The shaft of a small drone motor runs in two ball bearings and carries the bell and the propeller. It is pressed into the bell first, then lowered through both bearings. Heights z are from the motor's seat.

- Bearings: bore 1.5 mm, inner ring 2.3 mm across, at z 0 to 2 and 9.1 to 11.1
- Bell cap: hole of 1.50 to 1.53 mm, from z 11.6 to 14; it must not slip or pull off
- Propeller hub: bore 1.55 mm, z 14 to 19, centred by the shaft
- Under the lower bearing: a 0.3 mm shim and a size 1.2 circlip (DIN 6799), with 0.1 mm of end play; room below is a 4.5 mm hole, 3.2 mm deep
- Lift of 1.8 N upwards, at 38,000 rpm
- A blade strike, taken as 30 N sideways at z 16.5, mustn't bend it
- 40,000 a year

The strike decides the material. It makes 30 x 6.4 / (π x 1.49³ / 32) = 590 MPa at the middle of the upper bearing, which would bend soft stainless steel. Hardened 420 stays straight.

At 40,000 a year I head the blank from wire. That forms the collar, 2.3 mm across and 0.5 mm high, without turning the whole length down. The collar rests on the upper inner ring and stops the bell cap. Above it a rolled knurl of at least 1.55 mm bites into the cap's hole; it alone holds the bell.

Groove and knurl are rolled before hardening, and the journal is then ground to 1.49 mm h6. Rolling the groove throws metal up on both sides, which would scrape the bearings on the way through. So the grooved end is ground down to 1.45 mm and serves as a pilot.

The foot ends at z -1.7, inside the hole below. The top ends at z 18.5, half a millimetre under the hub's face.

CAD program (CadQuery, mm):

```python
"""Motor shaft. The cap is pressed over the knurl onto a collar, which rests on the upper bearing."""

import cadquery as cq

MOTOR_H = 14
SHAFT_D = 1.5
TUBE_TOP = 11.1
SHIM_T = 0.3
COLLAR_D, COLLAR_H = 2.3, 0.5
CAP_ROOF = TUBE_TOP + COLLAR_H
CLIP_T = 0.3
GROOVE_D = 1.2
GROOVE_W = 0.35
END_PLAY, SHAFT_PLAY, KNURL_D = 0.1, 0.01, 1.55
CLIP_Z = -SHIM_T - END_PLAY - CLIP_T
SHAFT_FOOT, SHAFT_TOP = -1.7, 18.5
PILOT_D, PILOT_TO = 1.45, -0.25  # the shaft's grooved end, which leads through the bearings; the circlip suits 1.4 to 2


def turned(profile):
    """A half section through (radius, z), turned about the z axis."""
    return cq.Workplane("XZ").polyline(profile).close().revolve(360, (0, 0), (0, 1))


r, pilot, end = (SHAFT_D - SHAFT_PLAY) / 2, PILOT_D / 2, 0.15
shaft = turned([
    (0, SHAFT_FOOT), (pilot - end, SHAFT_FOOT), (pilot, SHAFT_FOOT + end), (pilot, CLIP_Z), (GROOVE_D / 2, CLIP_Z), (GROOVE_D / 2, CLIP_Z + GROOVE_W),
    (pilot, CLIP_Z + GROOVE_W), (pilot, PILOT_TO), (r, PILOT_TO), (r, TUBE_TOP), (COLLAR_D / 2, TUBE_TOP), (COLLAR_D / 2, CAP_ROOF),
    (KNURL_D / 2, CAP_ROOF), (KNURL_D / 2, MOTOR_H - 0.2), (r, MOTOR_H - 0.2),
    (r, SHAFT_TOP - end), (r - end, SHAFT_TOP), (0, SHAFT_TOP)])

result = shaft
```
